- Four of these hold up the frame over a sweeper's deck, which carries roof, hood and doors. 600 a year.
- It stands on a 6 mm foot plate (datum: the plate's top) and ends under a 30 mm wide rail 529 mm higher.
- A body-panel bolt, M6, crosses it fore and aft at 443 up, 3 outboard of the centreline.
- One of the four also holds an M10 pull knob, fore and aft, 289 up on the centreline. The knob's sleeve is 45 long, including its nut.
- Somebody leans on the frame: 500 N sideways at the top, shared by four.
- The two rear posts also take the twist of an open door in a gust, 22 N m.
- Damp, but behind panels.

Leaning puts 125 N on each post, or 66 N m at the foot if the top is free. Square tube 30 × 30 × 2 mm, with its rounded corners, has about 1,870 mm³, so the stress is 35 MPa. As a closed section it also takes the door's 22 N m of twist at about 7 MPa.

The 30 mm width matches the rail above, for simple welds all round, and leaves the knob's sleeve enough thread for its nut.

All four are sawn to 529 mm and drilled alike: 6.6 mm for the panel bolt and 10.5 mm for the knob. Three posts don't need the larger hole, but one part number avoids mix-ups. The panel bolt has no sleeve inside, so it must be tightened lightly or the walls pull in.

The part in CadQuery (millimetres):

```python
"""Post, lying down: x runs up from the foot plate's top, y outboard from the centreline, z fore and aft."""

import cadquery as cq

DECK_Z = 480
DECK_T = 5
TOP = DECK_Z + DECK_T
POST = 30
POST_Y = 460
CAGE_Z = 1050
UPPER_BRACKET_Y = 463
UPPER_BRACKET_Z = 934
RELEASE_Z = 780  # the hood's release knob, on the post beside the right door


def box_tube(length, w, h, wall):
    outer = cq.Workplane("YZ").rect(w, h).extrude(length).edges("|X").fillet(1.5 * wall)
    bore = cq.Workplane("YZ").rect(w - 2 * wall, h - 2 * wall).extrude(length).edges("|X").fillet(wall / 2)
    return outer.cut(bore)


post = (
    box_tube(CAGE_Z - POST - TOP - 6, POST, POST, 2)
    .copyWorkplane(cq.Workplane("XY", origin=(0, 0, POST / 2)))
    .pushPoints([(UPPER_BRACKET_Z - TOP - 6, UPPER_BRACKET_Y - POST_Y)])
    .hole(6.6)
    .pushPoints([(RELEASE_Z - TOP - 6, 0)])
    .hole(10.5)
)

result = post
```
